This part fixes a small six-axis teaching arm to a classroom board and houses its circuit board; measure from the arm's vertical axis at the board's surface, x to the right. M3 inserts lie 33 mm ahead and behind, 46 or 58 mm apart about x = −5, on a 90 mm square pad, and the turntable lands 21 mm up on four M3 screws, on a 30 mm circle at 0 and 90°, bringing 2.5 N m of twist at stall and 0.8 N m of tipping, or 5 N m when both drives at the arm's shoulder stall. A 75 × 44 mm circuit board (x −44 to 31) hangs with its upper face at 13 mm from M3 standoffs at x ±16, 12 ahead, and x ±20, 4.5 behind; its sockets, 60 mm wide about x = −5 and 7 to 11.4 mm up, are plugged from the rear, where a bundle of leads is held at x = 30, and 2,000 are needed a year.

The base is a bridge over a circuit board, with feet that a screwdriver can reach. One strip of 2 mm 5052-H32, laser-cut and bent four times, gives top, walls and feet without a joint. It measures 80 × 75 mm over the feet.

Loads are small: 2.5 N m on four screws at 15 mm radius is 42 N each, and tipping over 46 mm, the closest spacing of the feet's screws, is 17 N at 0.8 N m and 109 N at 5 N m, shared by two screws. The turntable's screws stand closer: across their 30 mm circle 5 N m puts up to 167 N on one, which an M3 screw bears many times over. The walls stand 51 mm apart inside, 3.5 mm clear of the board on each side.

The rear opening, 61 × 12.5 mm, runs down through the lower bend, so the whole row of sockets is open to its plugs. These reach 35 mm back, over the rear foot's screws, so the base is screwed down before they go in. The foot holes lie 5.5 mm off the wall, which keeps a 5.5 mm screw head clear of the bend's radius. All eight are cut, to suit both insert spacings. Standoffs are clinched into drilled 4.2 mm holes. Two 2.4 mm holes in the rear wall take a cable tie.

The model, in CadQuery:

```python
"""Base."""

from math import cos, radians
import cadquery as cq

T = 2
BEND_R = T  # the least that 5052-H32 bears
BEND = BEND_R + T
M2, M3, M4 = 2, 3, 4
CLEAR = {M2: 2.2, M3: 3.4, M4: 4.2}
CLINCH_NUTS = {M3: (4.2, 6.3, 1.5), M4: (5.4, 7.9, 2)}
CLINCH_D = CLINCH_NUTS[M3][0]
TIE_HOLE = 2.4
TIE_SPAN = 5.2
BASE_X, BASE_L, BASE_W, BASE_H, FOOT = -5, 80, 55, 21, 10
FOOT_HOLES = [(BASE_X + x, y) for x in (-29, -23, 23, 29) for y in (-33, 33)]
BASE_SLOT_L, BASE_SLOTS = 7, [(x, y) for x in (-38, 32) for y in (-5, 5)]
BASE_HOLE_D, BASE_HOLES = 2.5, [(-27.5, -2.7), (-27.5, 2.7), (-32.5, 0)]
FRONT_OPENINGS = [(-15, 15, 5.5), (10, 7, 5.5)]  # middle, width, height
REAR_OPENING = (BASE_X, 61, 12.5)  # the servos are plugged in through it
BASE_TIE = (30, 12.5)  # x, z of the leads' tie on the rear wall
BOARD_POSTS = [(x, y) for half, y in ((16, -12), (20, 4.5)) for x in (-half, half)]
HUB_SCREW_R = 15


def outline(corners, z):
    """A sheet with its underside at height z; a corner (x, y, radius) is rounded."""
    sheet = cq.Workplane("XY", origin=(0, 0, z)).polyline([c[:2] for c in corners]).close().extrude(T)
    for x, y, *radius in corners:
        if radius:
            sheet = sheet.edges(cq.selectors.NearestToPointSelector((x, y, z + T / 2))).fillet(radius[0])
    return sheet


def bend_slot(x, width, height, into_foot, radius):
    """A cut-out through the rear foot's bend that reaches on into the wall and the foot."""
    start = (x, heel - BEND - 0.1, -0.1)
    slot = (
        cq.Workplane("XY")
        .box(width, BEND + 0.1, height + 0.1, centered=(True, False, False))
        .edges("|Y and >Z")
        .fillet(radius)
    )
    if into_foot:
        slot = slot.union(
            cq.Workplane("XY")
            .box(width, BEND + 0.1 + into_foot, BEND + 0.1, centered=(True, False, False))
            .edges("|Z and >Y")
            .fillet(radius)
        )
    return slot.translate(start)


left, right, edge = BASE_X - BASE_L / 2, BASE_X + BASE_L / 2, BASE_W / 2 - BEND
heel, toe = BASE_W / 2 + BEND_R, BASE_W / 2 + FOOT

front = [(left, -7, 0.5), (left + 3, -8, 1), (left + 3, -19, 1), (left, -20, 0.5), (left, -edge),
         (right, -edge), (right, -21, 0.5), (right - 3, -20, 1), (right - 3, -9.5, 1), (right + 3, -9, 1)]
top = (
    outline(front + [(c[0], -c[1], *c[2:]) for c in reversed(front)], BASE_H - T)
    .faces(">Z")
    .workplane(origin=(0, 0, BASE_H))
    .pushPoints(BASE_SLOTS)
    .slot2D(BASE_SLOT_L, CLEAR[M3])
    .cutThruAll()
    .pushPoints(BASE_HOLES)
    .hole(BASE_HOLE_D)
    .pushPoints(BOARD_POSTS)
    .hole(CLINCH_D)
    .polarArray(HUB_SCREW_R, 0, 360, 4)
    .hole(CLEAR[M3])
)

# the wall with the bends above and below it
outer, inner = BEND * cos(radians(45)), BEND_R * cos(radians(45))
wall = (
    cq.Workplane("YZ", origin=(BASE_X, 0, 0))
    .moveTo(edge, BASE_H)
    .threePointArc((edge + outer, BASE_H - BEND + outer), (BASE_W / 2, BASE_H - BEND))
    .lineTo(BASE_W / 2, BEND)
    .threePointArc((heel - inner, BEND - inner), (heel, T))
    .lineTo(heel, 0)
    .threePointArc((heel - outer, BEND - outer), (heel - BEND, BEND))
    .lineTo(BASE_W / 2 - T, BASE_H - BEND)
    .threePointArc((edge + inner, BASE_H - BEND + inner), (edge, BASE_H - T))
    .close()
    .extrude(BASE_L / 2, both=True)
)
foot = [(left, heel), (left, toe - 3, 1), (left + 5, toe - 3, 1), (left + 8, toe, 1), (-2, toe, 1), (0.5, toe - 3, 1),
        (12, toe - 3, 1), (14, toe, 1), (right - 8, toe, 1), (right - 5, toe - 3, 1), (right, toe - 3, 1), (right, heel)]
flange = wall.union(outline(foot, 0))

base = top.union(flange).union(flange.mirror("XZ"))
base = base.cut(cq.Workplane("XY").pushPoints(FOOT_HOLES).circle(CLEAR[M3] / 2).extrude(T))
base = base.cut(
    cq.Workplane("XZ", origin=(BASE_TIE[0], edge, BASE_TIE[1]))
    .rarray(1, TIE_SPAN, 1, 2)
    .circle(TIE_HOLE / 2)
    .extrude(-BEND)
)
for opening in FRONT_OPENINGS:
    base = base.cut(bend_slot(*opening, 1.2, 1).mirror("XZ"))
base = base.cut(bend_slot(*REAR_OPENING, 0, 1))

result = base
```
